Drives the lower of two stacked rotors on a flying toy; the upper rotor's shaft turns the other way inside it.

Heights from the floor of the gear's seat:
- Gear below: plastic seat 2.04 mm across, 2.6 deep.
- Rotor carrier above: the same bore, 4.7 deep, its floor at 22.0.
- Each seat has two opposite keys at its floor, 0.9 mm wide and 1.4 high, all in one plane.
- Bearings: a 2.17 mm bush from 2.75 to 4.65, and a 2.2 mm bore from 10.25 to 14.0.
- Inner shaft: 1.2 mm, never to touch.
- Torque when a rotor is caught: 15.3 mN m. Speed up to 2,600 rpm.
- Knocks on the rotor in falls must not bend it easily.
- It shows above the figure's head and should be dark.
- Every tenth of a gram counts. Yearly need: 300,000.

Stiffness in 2.1 mm with a shaft inside leaves room for little but steel. Drawn stainless 304 tube comes straight and smooth enough to run in the bearings as it is, so the piece is only cut to 22.0 mm, slotted, deburred and blackened.

A 0.2 mm wall leaves a 1.7 mm bore, 0.25 mm clear of the shaft all round, and a mass of about 0.2 g. Between its slotted ends, a caught rotor twists it with only 15 MPa.

The outside is 0.06 mm over the plastic seats, so both ends press in. A press alone might slip, so each end has a slot across both walls, 1.0 mm wide and 1.5 deep, for the keys. If the press gave no help, each key would take 15.3 / (2 × 0.95) = 8 N on a straight flank of 0.95 × 0.17 = 0.16 mm², or 50 MPa. That is high but bearable for plastic in a rare stall.

The slots have round ends and lie in one plane. Small chamfers of 0.1 mm start the tube in its seats.

The part in CadQuery (millimetres):

```python
"""Outer tube."""

import cadquery as cq

NYLON_WALL = 0.65
LOWER_Z = 94.3
DRIVE_Z = 66.3
FACE = 1.2
FACE_GAP = 0.6
END_FLOAT = 0.15
WHEEL_Z = 1.2
INNER_GEAR_Z = WHEEL_Z + FACE + FACE_GAP
IDLER_GAP = 1
IDLER_Z = INNER_GEAR_Z + FACE + IDLER_GAP
OUTER_HUB_Z = IDLER_Z + END_FLOAT
TUBE_D, TUBE_WALL, TUBE_Z, TUBE_TOP = 2.1, 0.2, DRIVE_Z + OUTER_HUB_Z + NYLON_WALL, LOWER_Z  # 14 gauge, thin wall; the inner shaft runs clear of it
TUBE_SLOT_W = 1
TUBE_SLOT_L = 1.5
TUBE_CHAMFER = 0.1


def tube_slot(less=0.0):
    """The round-ended slot across an end of the tube, or with less the keys that lie in it."""
    return (
        cq.Workplane("YZ")
        .slot2D(2 * (TUBE_SLOT_L - less), TUBE_SLOT_W - less, 90)
        .extrude(TUBE_D, both=True)
    )


length = TUBE_TOP - TUBE_Z
result = (
    cq.Workplane("XY")
    .circle(TUBE_D / 2)
    .extrude(length)
    .edges("%CIRCLE")
    .chamfer(TUBE_CHAMFER)
    .faces(">Z")
    .workplane()
    .hole(TUBE_D - 2 * TUBE_WALL)
    .cut(tube_slot())
    .cut(tube_slot().translate((0, 0, length)))
)
```
